Presses the stem packing of a refrigerant shut-off valve and lets a fitter tighten it later.

- Stem: 10 mm diameter, blackened steel. It turns and slides through this part.
- Packing: PTFE ring, 13 mm outside, in a 13 mm bore. Its face lies 6.5 mm below the end of the valve's neck.
- Above the packing the neck is threaded M14 × 1 down to the packing's face.
- A cap closes over the neck's end. Its room is 18.5 mm wide for the first 6 mm beyond the end.
- The packing settles in use; allow about 1 mm of take-up.
- Gas pressure up to 28 bar; the part must not score the stem.
- Two valves in each compressor, so 12,000 a year.

Brass is softer than the stem and doesn't score it, and free-cutting C360 turns quickly from bar. The 10.1 mm bore guides the stem with 0.1 mm of play.

The nose is 12.6 mm across, so it can follow the packing down into its 13 mm bore. Below the head the gland is 7.5 mm long. With the packing's face 6.5 mm down, 1 mm stays free under the hexagon, and at 1 mm pitch one full turn uses it up.

The hexagon is 13 mm across flats and 3 mm high. Its corners measure 15 mm, and with the free millimetre it stands 4 mm out of the neck, so it fits under the cap.

A 1.5 mm relief behind the thread lets the die run out and the thread enter fully. Gas pushes on the packing's ring area with only 54 mm² × 2.8 = 150 N, so the thin wall of about 1.3 mm is enough.

CAD program (FreeCAD, mm):

```python
"""Valve gland. z = 0 presses the packing; a millimetre is left under the hexagon to take it up."""

import math

import FreeCAD as App
import Part
from FreeCAD import Vector

GLAND_THREAD = (14, 1)
PLAY = 0.05
STEM_D = 10
PACKING_D = 13
GLAND_L = 10.5
GLAND_AF = 13
GLAND_HEAD = 3

bore, nose, thread, head = STEM_D / 2 + PLAY, PACKING_D / 2 - 0.2, GLAND_THREAD[0] / 2, GLAND_L - GLAND_HEAD

body = Part.makeCylinder(nose, 1.5).multiFuse([
    Part.makeCone(nose, thread, 2.2 - 1.5, Vector(0, 0, 1.5)),
    Part.makeCylinder(thread, head - 1.5 - 2.2, Vector(0, 0, 2.2)),
    Part.makeCylinder(nose, 1.5, Vector(0, 0, head - 1.5)),
])

corner_r = GLAND_AF / 2 / math.cos(math.pi / 6)
corners = [
    Vector(corner_r * math.cos(i * math.pi / 3), corner_r * math.sin(i * math.pi / 3), head)
    for i in range(6)
]
hexagon = Part.Face(Part.makePolygon(corners + [corners[0]])).extrude(Vector(0, 0, GLAND_HEAD))

gland = body.fuse(hexagon).cut(Part.makeCylinder(bore, GLAND_L + 2, Vector(0, 0, -1)))

result = gland
Part.show(result)
```
